We need the base that joins a control transformer's core to the cabinet's mounting plate. The core is a laminated steel block, 120 mm wide and 65 mm deep, flat underneath. It stays on its base for life. The plate has four M5 tapped holes, centred under the core: 90 mm apart across its width and 86 mm along its depth.

The unit weighs 5.7 kg, with its centre of mass 50 mm above the core's underside, and may hang on a vertical plate. A wire can also pull forward with 60 N, 96 mm above that underside.

Free air at 40 °C does the cooling, so it must pass under the core and up past the coil's front and rear. Base, core and coil are dipped in varnish together, before the terminals go on.

The limit is 135 mm wide, 120 mm deep and 135 mm high. Everything from the core's underside up takes 112 mm of that height. Plan for 20,000 a year.

The screw holes lie 10.5 mm outside the core's front and rear faces, and air must pass below. A hat section does both: the core stands on a raised deck, and two flanges take the screws. It is pressed from 1.5 mm DC01 steel, and the varnish bath coats it.

The deck's top is 6 mm up, which leaves 4.5 mm for air. Four vents of 13 × 8 mm cross the bends and open 4.5 mm beyond the core's faces, below the coil's ends.

Four ears reach 1 mm past the core's sides, so there is a step to weld on. They end before the bends begin.

The slots are 5.8 × 8 mm and are pierced last, so forming can't shift their centres.

Pull and weight together load two screws with (60 × 102 + 56 × 56) / 86 = 108 N. Outside the vents, 45 mm of width joins ears and screws: 108 × 13.5 / (45 × 1.5² / 6) = about 86 MPa, below yield.

The model, in build123d:

```python
"""Foot. z = 0 is the mounting plate; the core's underside is at z = 6."""

from math import radians, tan
from build123d import *

FOOT_W, FOOT_L, FOOT_H, FOOT_T, FOOT_BEND = 111, 102, 6, 1.5, 60
DECK_Y = 32
HEEL_Y = DECK_Y + (FOOT_H - FOOT_T) / tan(radians(FOOT_BEND))
FIX_X, FIX_Y, FIX_W, FIX_L = 90, 86, 5.8, 8
VENT_X, VENT_W, VENT_FROM, VENT_TO = 26.5, 13, 29, 37
EAR_X, EAR_FROM, EAR_TO = 61, 19, 29.5
FOOT_CORNER = 1


def bent(points, thickness, radius):
    """Section of a bent strip, from the corners of its middle line."""
    with BuildSketch() as section:
        with BuildLine():
            FilletPolyline(*points, radius=radius + thickness / 2)
        trace(line_width=thickness)
    return section.sketch


def foot_line():
    half = [(DECK_Y, FOOT_H - FOOT_T / 2), (HEEL_Y, FOOT_T / 2), (FOOT_L / 2, FOOT_T / 2)]
    return [(-y, z) for y, z in half[::-1]] + half


section = bent(foot_line(), FOOT_T, FOOT_T)
with BuildPart() as foot:
    with BuildSketch(Plane.YZ):
        add(section)
    extrude(amount=EAR_X, both=True)
    with BuildSketch() as plan:
        Rectangle(FOOT_W, FOOT_L)
        with GridLocations(0, EAR_FROM + EAR_TO, 1, 2):  # ears, welded to the core's corners; the beads aren't drawn
            Rectangle(2 * EAR_X, EAR_TO - EAR_FROM)
        with GridLocations(2 * VENT_X, VENT_FROM + VENT_TO, 2, 2):
            Rectangle(VENT_W, VENT_TO - VENT_FROM, mode=Mode.SUBTRACT)
        fillet(plan.vertices(), FOOT_CORNER)
        with GridLocations(FIX_X, FIX_Y, 2, 2):
            SlotOverall(FIX_L, FIX_W, rotation=90, mode=Mode.SUBTRACT)
    extrude(amount=FOOT_H, mode=Mode.INTERSECT)

result = foot.part
```
